An air cylinder's rod lifts a machine's ram by a small welded bracket: an upright foot plate on the ram's side and a level shelf at its top. Two stiffeners go under each shelf. Please design the stiffener; 120 are needed a year.

Measured from the corner where the foot's face meets the shelf's underside:
- the shelf is 12 mm thick and 90 mm wide, and reaches 135 mm out;
- the foot reaches 108 mm down;
- the rod goes up through the shelf 105 mm out, on the bracket's middle. Its nut underneath, 24 mm across flats, needs a socket;
- the stiffeners stand 34 mm to each side of the middle;
- four M8 screws with 13 mm heads hold the foot, 14 mm to each side of the middle.

The rod pulls upward with 1.7 kN at full air pressure, on every stroke for years. The bracket is handled during assembly.

The shelf alone would hold, but poorly. With 1.7 kN at 105 mm, a 90 x 12 mm plate sees 83 MPa at the foot and springs about a quarter of a millimetre, on every stroke.

Two triangular plates under it change that. Each is laser cut from 10 mm S235, 127 mm along the shelf and 104 mm down the foot. At the foot they have 2 x 10 x 104² / 6 = 36,000 mm³ between them, so the stress falls to about 5 MPa even without counting the shelf.

They run past the rod's line, so the pull enters between them. The ends stop 8 mm short of the shelf's edge and 4 mm short of the foot's, which leaves a place for the weld.

At 10 mm thick the pair leaves 58 mm between, enough for a socket on the nut and for the foot's screws.

The points are cut off to 12 mm lands, so that they don't melt in welding. Tumbling takes the sharpness off the edges.

The model, in build123d:

```python
"""Rod bracket gusset."""

import math
from build123d import *

RIB_T = 10
EDGE_BREAK = 0.4  # on cut edges that a hand meets, where the piece is too large to be tumbled
BRACKET_T = 12
ROD_OUT = 305
ROD_DROP = 120
RAM_HALF = 158


def outline(points):
    """A face from corners (u, v) or (u, v, radius)."""
    flat = [p[:2] for p in points]
    area = sum(a[0] * b[1] - a[1] * b[0] for a, b in zip(flat, flat[1:] + flat[:1]))
    face = Face(Wire.make_polygon(flat if area > 0 else flat[::-1]))
    for u, v, radius in (p for p in points if len(p) == 3):
        face = face.fillet_2d(radius, [face.vertices().sort_by_distance((u, v, 0))[0]])
    return face


def prism(plane, points, depth, mode=Mode.ADD):
    extrude(plane * outline(points), amount=depth, dir=plane.z_dir, mode=mode)


def rims(piece, axis, ends=(0, -1)):
    """The edges of a piece's outermost faces along an axis."""
    levels = piece.faces().filter_by(axis).group_by(axis)
    return [edge for end in ends for face in levels[end] for edge in face.edges()]


out = ROD_OUT - RAM_HALF - BRACKET_T - 8
rise = BRACKET_T + 4 - ROD_DROP
land = 12
t = RIB_T
broken = False

nib = math.copysign(land, rise)
with BuildPart() as gusset:
    prism(Plane.XZ.offset(-t / 2), [(0, 0), (out, 0), (out, nib), (land, rise), (0, rise)], t)
    if broken:
        chamfer(rims(gusset, Axis.Y), EDGE_BREAK)

result = gusset.part
```
